Two M12 panel connectors, one for power and one for an encoder, need a mount at the rear edge of a steel base plate. Their plugs should go on parallel to that edge. The plate is 7.5 mm thick, and its top lies against a machine frame, so nothing may rise above it. Two M4 button screws go into the edge, 4 mm below the top, 15 and 25 mm behind the face where the plugs go on.

Each connector has a 12 mm thread reaching 17 mm forward from its shoulder, a body 16 mm across and 18 mm long behind, and a nut 15 mm across flats and 2.5 thick. A plug needs 8 mm of free thread. The connector shells must be earthed through the mount. Expect people to tug at the cables. 200 a year.

The plugs run along the edge, so the panel has to stand out from it: an angle, with a leg on the plate and a panel at 90 degrees. The panel is 6 mm thick, which leaves 17 - 6 - 2.5 = 8.5 mm of thread for the plug. Its two 12.4 mm holes are 20 mm apart, enough for the 15 mm nuts to turn.

The leg is 5 mm thick and 30 mm long, with both screws behind the panel. The first connector stands 19.5 mm out, so its body clears the leg and the 4.5 mm fillet that stiffens the corner against tugging. The height is 19 mm, with the top edge 1 mm below the plate's, because the bracket can shift and tilt on its screws. Holes of 4.5 mm would leave the M4 screws 0.25 mm of play each way, so a bracket level with the plate could sit 0.25 mm above it and hold it off the machine frame. Tilted, it would do worse: the screws are only 10 mm apart, and the panel's face, 20 mm from the middle between them, could rise by 0.25 x 20 / 5 = 1 mm. The holes are therefore 4.3 mm, a close fit with 0.15 mm of play. The face can then rise by 0.6 mm, which leaves 0.4 mm to spare, and 0.85 mm of metal remains above the holes.

It is milled from a block of 6061-T6, which gives a solid corner without a bending tool. It stays bare, because anodising would insulate the shells.

The model, in OpenSCAD:

```openscad
// Socket bracket. The leg lies on the base plate's edge at x = 0, the panel's outer face at y = 0, the base plate's top at z = 0

$fn = 96;

SCREW_HOLE = 4.3;  // a close fit on M4, which limits the tilt
EDGE_DROP = 4;
SOCKET_HOLE = 12.4;
SOCKET_PITCH = 20;
PANEL_T = 6;
PANEL_L = 50;
PANEL_H = 19;
// the top edge and the connectors, below the base plate's top
PANEL_DROP = 1;
SOCKET_DROP = 10;
PANEL_LEG = 30;
PANEL_LEG_T = 5;
PANEL_FILLET = 4.5;
PANEL_SCREWS = [15, 25];
PANEL_SOCKETS = [for (k = [0:1]) 19.5 + k * SOCKET_PITCH];

eps = 0.01;

module bracket_sketch() {
    offset(r = -PANEL_FILLET) offset(delta = PANEL_FILLET)
        polygon([
            [0, 0], [PANEL_L, 0], [PANEL_L, PANEL_T],
            [PANEL_LEG_T, PANEL_T], [PANEL_LEG_T, PANEL_LEG], [0, PANEL_LEG]
        ]);
}

module bracket() {
    difference() {
        translate([0, 0, -PANEL_DROP - PANEL_H])
            linear_extrude(height = PANEL_H)
                bracket_sketch();

        for (x = PANEL_SOCKETS)
            translate([x, -eps, -SOCKET_DROP])
                rotate([-90, 0, 0])
                    cylinder(h = PANEL_T + 2 * eps, d = SOCKET_HOLE);

        for (y = PANEL_SCREWS)
            translate([-eps, y, -EDGE_DROP])
                rotate([0, 90, 0])
                    cylinder(h = PANEL_LEG_T + 2 * eps, d = SCREW_HOLE);
    }
}

bracket();
```
